The lifting carriage of a driverless stacker hangs in its mast by two side brackets, 400 a year. Each carries two bought guide rollers of 88.4 mm diameter, on stubs 45 mm in diameter that are welded in, and takes 4.8 kN m of tilting moment from the load. Heights are from the floor with the carriage down. The rollers' axes lie in a vertical line 114.5 mm from the carriage plate's mast-side face, to which the bracket is welded; the plate runs from 90 to 488 mm. The roller track begins at 69.5 mm and ends under a lid at 2010 mm, and the carriage rises 1510 mm. A support leg, with its top at 78.3 mm, lies right below the bracket and is to be the carriage's lower stop. If the carriage is ever pushed up too far, the bracket must meet the lid before anything else does.

Roller force is moment over spacing, so I put the rollers as far apart as the track allows. Raised by 1510 mm, nothing may stand higher than 500 mm on the lowered carriage. Axes at 120 and 450 mm leave about 6 mm at each end, and the 330 mm between them brings the force down to 14.5 kN.

The bracket is one flat plate of 19 mm S355, laser-cut, thick enough for a full weld round each stub. The two 45 mm seats are bored in one set-up before welding, so that the rollers line up.

Its lower edge is at 84 mm, clear of the leg, except for a foot 30 mm wide that reaches down to 78.3 and lands on it. On top a 40 mm horn rises to 495 mm, 5 mm short of the lid at full lift. A small notch at the lower corner clears the fork's joint with the plate.

The model, in CadQuery:

```python
"""Roller bracket, drawn flat: y is the height over the floor, and the carriage plate's mast-side face lies at x = 22.3. Reaches into the mast, with two guide rollers welded in; its foot lands on a leg, its horn meets the lid only if the carriage is pushed up past its full lift"""

import cadquery as cq

T8 = 7.94
T13 = 12.7
T19 = 19.05
EDGE_BREAK = 0.3  # on the cut edges that a hand meets
MAST_REAR = -35
CHANNEL_W = 114.3
MAST_X = MAST_REAR - CHANNEL_W / 2
CROSSBAR_TOP = 2018
MAST_TOP = CROSSBAR_TOP - T8
LEG_H = 60.325
LEG_LOW = 18
LEG_TOP = LEG_LOW + LEG_H
FORK_LOW = 90
FORK_HIGH = 1600
HEEL = 35
CARRIAGE_X = HEEL - T13
CARRIAGE_TOP = 488
HORN_GAP = 5  # under the lid at full lift
GUIDE_STUB = 45
GUIDE_ROLLER_Z = (120, 450)
BRACKET_LOW = 84
BRACKET_FRONT = MAST_X - 35
DOWN_STOP_X = (-26, 4)


def panel(x0, x1, y0, y1):
    """A rectangular plate between limits, T19 thick."""
    return (
        cq.Workplane("XY")
        .center((x0 + x1) / 2, (y0 + y1) / 2)
        .rect(abs(x1 - x0), abs(y1 - y0))
        .extrude(T19)
    )


horn = panel(
    MAST_X - 12, MAST_X + 28, CARRIAGE_TOP - 10, MAST_TOP - HORN_GAP - (FORK_HIGH - FORK_LOW)
).edges("|Z").fillet(5)

bracket = (
    panel(BRACKET_FRONT, CARRIAGE_X, BRACKET_LOW, CARRIAGE_TOP)
    .edges("|Z").edges("<X").fillet(20)
    .union(horn)
    .union(panel(*DOWN_STOP_X, LEG_TOP, BRACKET_LOW))
    .cut(panel(CARRIAGE_X - 8, CARRIAGE_X, BRACKET_LOW, FORK_LOW + 2))
)

# the outline is chamfered on both faces, the roller holes stay as cut
bracket = bracket.faces("|Z").edges().chamfer(EDGE_BREAK)
bracket = (
    bracket.faces(">Z")
    .workplane(origin=(0, 0, T19))
    .pushPoints([(MAST_X, z) for z in GUIDE_ROLLER_Z])
    .hole(GUIDE_STUB)
)

result = bracket
```
